All power, signals and air enter a floor-mounted robot at the rear of its base, through this one piece. Datum: centre of the base's rear opening, x across, y up.

- Opening 138 × 96 mm; the base has M5 threads at x = ±71, y = ±57.
- Electrical connector, size 24B: body 108 × 33 mm through the plate, in a cut-out of 112 × 35 mm, screws M4 on 130 × 32 mm, centred on the datum. It is plugged and latched by hand.
- Air union for a 12 mm hose at x = -114, y = -34: M22 shank 14 mm long, 27 mm hexagon nut 5 mm thick. It needs hose access from both sides; the base is up to 92 mm wide each side of centre.
- Splashes and wet fibre.

Quantity: 300 a year.

A flat plate does nearly everything asked: it closes the opening and holds two bought fittings. Bare metal on the cast base would let splashes in to the contacts, so the plate goes on over a bead of form-in-place sealant, laid round the opening inside the screws. It is laser cut from 5 mm S235 and painted black, so there is no tooling and no bending.

Thickness comes from the connector. Its M4 screws thread straight into the plate, and 5 mm gives about seven turns, enough for a connector that is pulled by hand. The air union's 14 mm shank still leaves room for its 5 mm nut.

The main field is 160 × 132 mm, which covers the opening and carries the four M5 screws outside it. The air union cannot go there, because its inner hose would end inside the base. A tab therefore reaches out past the base's side, with a 22.5 mm hole at x = -114. The nut's corners reach to about x = -98, clear of the base at 92 mm. The tab's outer corners are rounded at 16 mm, as people work beside them.

CAD program (CadQuery, mm):

```python
"""Connector plate."""

import cadquery as cq

CLEAR = {3: 3.4, 4: 4.5, 5: 5.5, 6: 6.6, 8: 9, 10: 11, 16: 18}
PANEL_HEIGHT = 132
REAR_PLATE_WIDTH = 160
REAR_BOLTS = [(x, y) for x in (-71, 71) for y in (-57, 57)]
REAR_PLATE, AIR_TAB_X, AIR_TAB_Y, AIR_TAB_R, AIR_HOLE = 5, -114, -34, 22, 22.5
CONNECTOR_CUT = (112, 35)
CONNECTOR_BOLTS = [(x, y) for x in (-65, 65) for y in (-16, 16)]

w, (cut_w, cut_h) = REAR_PLATE_WIDTH / 2, CONNECTOR_CUT
tab, low, high = AIR_TAB_X - AIR_TAB_R, AIR_TAB_Y - AIR_TAB_R, AIR_TAB_Y + AIR_TAB_R

air_tab = (
    cq.Workplane("XY")
    .moveTo(tab / 2, AIR_TAB_Y)
    .rect(-tab, 2 * AIR_TAB_R)
    .extrude(REAR_PLATE)
    .edges("|Z and <X")
    .fillet(16)
)

connector_cut = (
    cq.Workplane("XY")
    .rect(cut_w, cut_h)
    .extrude(REAR_PLATE)
    .edges("|Z")
    .fillet(3)
)

plate = (
    cq.Workplane("XY")
    .rect(REAR_PLATE_WIDTH, PANEL_HEIGHT)
    .extrude(REAR_PLATE)
    .edges("|Z")
    .fillet(5)
    .union(air_tab)
    # inner corners between the plate and the air tab
    .edges("|Z")
    .edges(cq.selectors.BoxSelector((-w - 1, low - 1, -1), (-w + 1, high + 1, REAR_PLATE + 1)))
    .fillet(4)
    .cut(connector_cut)
)

result = (
    plate.faces(">Z")
    .workplane(origin=(0, 0, REAR_PLATE))
    .pushPoints(REAR_BOLTS)
    .hole(CLEAR[5])
    .faces(">Z")
    .workplane(origin=(0, 0, REAR_PLATE))
    .pushPoints([(AIR_TAB_X, AIR_TAB_Y)])
    .hole(AIR_HOLE)
    .faces(">Z")
    .workplane(origin=(0, 0, REAR_PLATE))
    .pushPoints(CONNECTOR_BOLTS)
    .hole(4)
)
```
